This part closes the fork end of a hood over a truck's power electrics.

Datum: the shelf's top, on the truck's centreline; + is right.
- The hood is folded steel sheet. Inside it is 265 mm high from x = +667 to +281, slopes to 75 at -169, stays level to -336, rises to 170 at -501 and runs level to -667. Inside bends are R12 and R15.
- The battery plug stays on the shelf and reaches through this face. It is centred at x = +510, 110 wide and 56 high, on a flange 151 wide and 5 high. It is pulled from outside.
- For service the hood goes straight up, with the plug left in place.
- An emergency stop for a 22.3 hole sits at x = -560, 78 high.
- 150 a year, indoors.

One flat plate in 3 mm S235 does this, laser-cut to the hood's inside and welded in, where it also stiffens the folded sheet. That is thick enough for a hand striking the stop button.

The opening for the plug is the main choice. It is a notch, open at the bottom, so that the hood can rise while the plug stays screwed to the shelf. A closed window would trap it. The notch has two steps: 158 wide and 8 high for the flange, then 116 wide and 59 high for the body. That leaves about 3 mm all round, enough for the hood to be set down by hand, yet too little for fingers to reach the live parts.

The stop button gets its standard 22.3 hole in the same cut.

CAD program (build123d, mm):

```python
"""Hood front. z = 0 is the floor, 1,212 below the shelf's top; x = 0 is the truck's centreline, and +y points to the forks."""

import math
from build123d import *

HALF_W = 670
SKIN = 3
PANEL = 4
WALL = 6
WALL_X, DOOR_X = HALF_W - SKIN - WALL, HALF_W - SKIN + PANEL
BULKHEAD_TOP = 1200
HOOD_FRONT, HOOD_TOP, HOOD_LOW, HOOD_HUMP, SHELF_TOP = 700, 1480, 1290, 1385, BULKHEAD_TOP + 12
CABINET_X = 414
CABINET_REAR = -115
BATTERY_REAR = 412
BATTERY_FRONT = 736
BATTERY_Y = (BATTERY_REAR + BATTERY_FRONT) / 2
BATTERY_LEAD_X = 510
PLUG_SIZE = (110, 110, 56)
UP = (0, 0, 1)
RIGHT = (1, 0, 0)
LEFT = (-1, 0, 0)
FORE = (0, 1, 0)
AFT = (0, -1, 0)
CUT = Mode.SUBTRACT


def across(y):
    """Sketch plane in (x, z); it extrudes aft."""
    return Plane.XZ.offset(-y)


def level(z):
    """Sketch plane in (x, y); it extrudes upward."""
    return Plane.XY.offset(z)


def seat(point, way):
    """A place on a face that looks along way, with its y axis upright where it can be."""
    x_dir = Vector(UP).cross(Vector(way))
    return Plane(point, x_dir if x_dir.length > 1e-6 else RIGHT, way).location


def corner_edges(corners, closed=True):
    """Lines and arcs through corners (u, v) or (u, v, radius)."""
    points, turns, edges = [Vector(*c[:2]) for c in corners], [], []
    for k, p in enumerate(points):
        r = corners[k][2] if len(corners[k]) > 2 else 0
        if r:
            a, b = (points[k - 1] - p).normalized(), (points[(k + 1) % len(points)] - p).normalized()
            half = math.radians(a.get_angle(b)) / 2
            turns.append((p + a * (r / math.tan(half)), p + (a + b).normalized() * (r / math.sin(half) - r), p + b * (r / math.tan(half))))
        else:
            turns.append((p, None, p))
    for k, (start, middle, end) in enumerate(turns):
        if middle is not None:
            edges.append(Edge.make_three_point_arc(start, middle, end))
        following = turns[(k + 1) % len(turns)][0]
        if (closed or k + 1 < len(turns)) and (following - end).length > 1e-5:
            edges.append(Edge.make_line(end, following))
    return edges


def corner_face(corners):
    return Face(Wire(corner_edges(corners)))


def inset(corners, t, closed=False):
    """The same corners, moved by t to the left of their path."""
    moved, count = [], len(corners)
    for k, corner in enumerate(corners):
        p = Vector(*corner[:2])
        before = p - Vector(*corners[k - 1][:2]) if closed or k else None
        after = Vector(*corners[(k + 1) % count][:2]) - p if closed or k + 1 < count else None
        a, b = (after if before is None else before).normalized(), (before if after is None else after).normalized()
        q = p + Vector(-a.Y - b.Y, a.X + b.X) * (t / (1 + a.dot(b)))
        moved.append((q.X, q.Y, corner[2] - t * math.copysign(1, a.cross(b).Z)) if len(corner) > 2 else (q.X, q.Y))
    return moved


def outline(*corners, mode=Mode.ADD):
    add(corner_face(corners), mode=mode)


def block(x0, x1, y0, y1, z0, z1, r=0, edge=0, mode=Mode.ADD):
    """A block with upright corners of radius r and a top edge of radius edge."""
    solid = Solid.extrude(level(z0) * corner_face([(x0, y0, r), (x1, y0, r), (x1, y1, r), (x0, y1, r)]), (0, 0, z1 - z0))
    add(solid.fillet(edge, solid.edges().group_by(Axis.Z)[-1]) if edge else solid, mode=mode)


def pierce(d, *places, depth=10):
    """Holes into the faces that these places lie on."""
    add([place * Solid.make_cylinder(d / 2, depth + 1, Plane((0, 0, -depth))) for place in places], mode=CUT)


ARMREST_TOP, ARMREST_Y = 1170, 295
BUTTON_HOLE = 22.3  # IEC 60947-5-1
BUTTONS = [seat((DOOR_X, y, z), RIGHT) for y, z in ((186, 1580), (258, 1640), (326, 1640), (186, 1640), (258, 1580), (326, 1580), (112, 1640))]
BUTTONS.append(seat((CABINET_X, -40, 1500), LEFT))  # the pendant's socket
STOPS = [(BUTTONS[0], PANEL), (seat((467, CABINET_REAR, 1590), AFT), PANEL), (seat((-WALL_X - WALL, 230, 1225), LEFT), WALL),
         (Pos(170, ARMREST_Y + 45, ARMREST_TOP), PANEL), (seat((-560, HOOD_FRONT, 1290), FORE), SKIN)]
STOP_PLACES = [place for place, _ in STOPS]


def hood_path():
    return [(HALF_W, BULKHEAD_TOP), (HALF_W, HOOD_TOP, 15), (280, HOOD_TOP, 15), (-170, HOOD_LOW, 12), (-335, HOOD_LOW, 12), (-500, HOOD_HUMP, 15), (-HALF_W, HOOD_HUMP, 15),
            (-HALF_W, BULKHEAD_TOP)]


def hood_end(y):
    corners = inset(hood_path(), SKIN)
    with BuildSketch(across(y)) as end:
        outline((corners[0][0], SHELF_TOP), *corners[1:-1], (corners[-1][0], SHELF_TOP))
    extrude(end.sketch, amount=SKIN, dir=AFT)


with BuildPart() as plate:
    hood_end(HOOD_FRONT)
    w, _, h = PLUG_SIZE
    block(BATTERY_LEAD_X - w / 2 - 24, BATTERY_LEAD_X + w / 2 + 24, BATTERY_Y, HOOD_FRONT, SHELF_TOP, SHELF_TOP + 8, mode=CUT)
    block(BATTERY_LEAD_X - w / 2 - 3, BATTERY_LEAD_X + w / 2 + 3, BATTERY_Y, HOOD_FRONT, SHELF_TOP, SHELF_TOP + h + 3, mode=CUT)  # the battery is unplugged from outside
    pierce(BUTTON_HOLE, STOP_PLACES[4])

result = plate.part
```
